400,000 a year of the piece that tops a small drone's propeller and holds its two swinging blades. Datum: the rotor's axis, with z = 0 on the upper face of the hub's bar; mm.

- The bar has screw holes at (0, ±6.2). Tapping screws, 1.4 x 5, come up through them, with heads bearing at z = -0.9.
- Each blade turns about one of these two points. Its eye has a bore of 3.3 and a height of 2.4, and must swing freely.
- The hub's column on the axis is 4.8 across and 4.3 high.
- When the drone is folded, another arm passes at z = 8.7.
- At 4,900 rpm each blade, 1.0 g with its centre 43 from the axis, pulls outward with about 11 N.
- Blade roots and hub should be covered from above.
- It must stay balanced.

If the cap brings its own pivot pins, the propeller needs no separate axles. Two posts stand under a disc of 22.6 mm. Each has a 3.1 mm pin for the eye, then a shoulder 2.55 mm above the bar, which leaves the blade 0.15 mm to move.

The screw pulls the post's foot on to the bar, so the pin is held at both ends. Even without the screw, 11 N at 1.3 mm below the shoulder bends the pin with only 5.0 MPa. The screw enters 4.1 mm of post.

The disc's underside lies 5.6 mm over the bar, clear of the column, and its top at 7.3, which leaves 1.4 mm to the arm above. Posts and disc are symmetrical about the axis, so the cap balances itself. Moulded in ABS it parts at the rim; the upper face has a chamfer, a ring groove and a shallow dish.

The model, in CadQuery:

```python
"""Rotor cap. Its two posts are the blades' pivot pins.

Heights count from 14.1 mm below the brief's datum: the upper face of the hub's bar is z = 14.1 here.
"""

import cadquery as cq

END_PLAY = 0.15  # of what turns
SMALL_PILOT = 1.1
SMALL_SCREW_L = 5
CAP_H, CAP_CHAMFER, CAP_GROOVE_R, CAP_DISH = 1.7, 1.0, 9.65, 0.45
PIVOT_R = 6.2
BAR_Z = (12.5, 14.1)
PIN_D = 3.1
EYE_H = 2.4
ROTOR_CAP_D, ROTOR_CAP_Z = 22.6, 19.7
PROP_SCREW_Z = 13.2


def cap_shell(d, inner):
    """A disc with a chamfered rim, a ring groove and a shallow dish, standing on z = 0."""
    r, dish_r = d / 2, CAP_GROOVE_R - 0.3
    sphere_r = dish_r ** 2 / (2 * CAP_DISH) + CAP_DISH / 2
    mid_z = CAP_H - CAP_DISH + sphere_r - (sphere_r ** 2 - (dish_r / 2) ** 2) ** 0.5
    return (
        cq.Workplane("XZ")
        .moveTo(0, CAP_H - CAP_DISH)
        .threePointArc((dish_r / 2, mid_z), (dish_r, CAP_H))
        .lineTo(CAP_GROOVE_R - 0.12, CAP_H - 0.4)
        .lineTo(CAP_GROOVE_R + 0.12, CAP_H - 0.4)
        .lineTo(CAP_GROOVE_R + 0.3, CAP_H)
        .lineTo(r - CAP_CHAMFER, CAP_H)
        .lineTo(r, CAP_H - CAP_CHAMFER - 0.2)
        .lineTo(r, 0)
        .lineTo(inner, 0)
        .lineTo(inner - 0.3, 0.5)
        .lineTo(0, 0.15)
        .close()
        .revolve(360, (0, 0), (0, 1))
    )


pivots = [(0, -PIVOT_R), (0, PIVOT_R)]
shoulder = BAR_Z[1] + EYE_H + END_PLAY

post = (
    cq.Workplane("XZ")
    .polyline([
        (0, BAR_Z[1]),
        (PIN_D / 2 - 0.2, BAR_Z[1]),
        (PIN_D / 2, BAR_Z[1] + 0.2),
        (PIN_D / 2, shoulder),
        (2.1, shoulder),
        (2.15, ROTOR_CAP_Z + 0.8),
        (0, ROTOR_CAP_Z + 0.8),
    ])
    .close()
    .revolve(360, (0, 0), (0, 1))
)

pilots = (
    cq.Workplane("XY", origin=(0, 0, BAR_Z[1]))
    .pushPoints(pivots)
    .circle(SMALL_PILOT / 2)
    .extrude(PROP_SCREW_Z + SMALL_SCREW_L + 0.8 - BAR_Z[1])
)

cap = cap_shell(ROTOR_CAP_D, ROTOR_CAP_D / 2 - 2.2).translate((0, 0, ROTOR_CAP_Z))
for x, y in pivots:
    cap = cap.union(post.translate((x, y, 0)))

result = cap.cut(pilots)
```
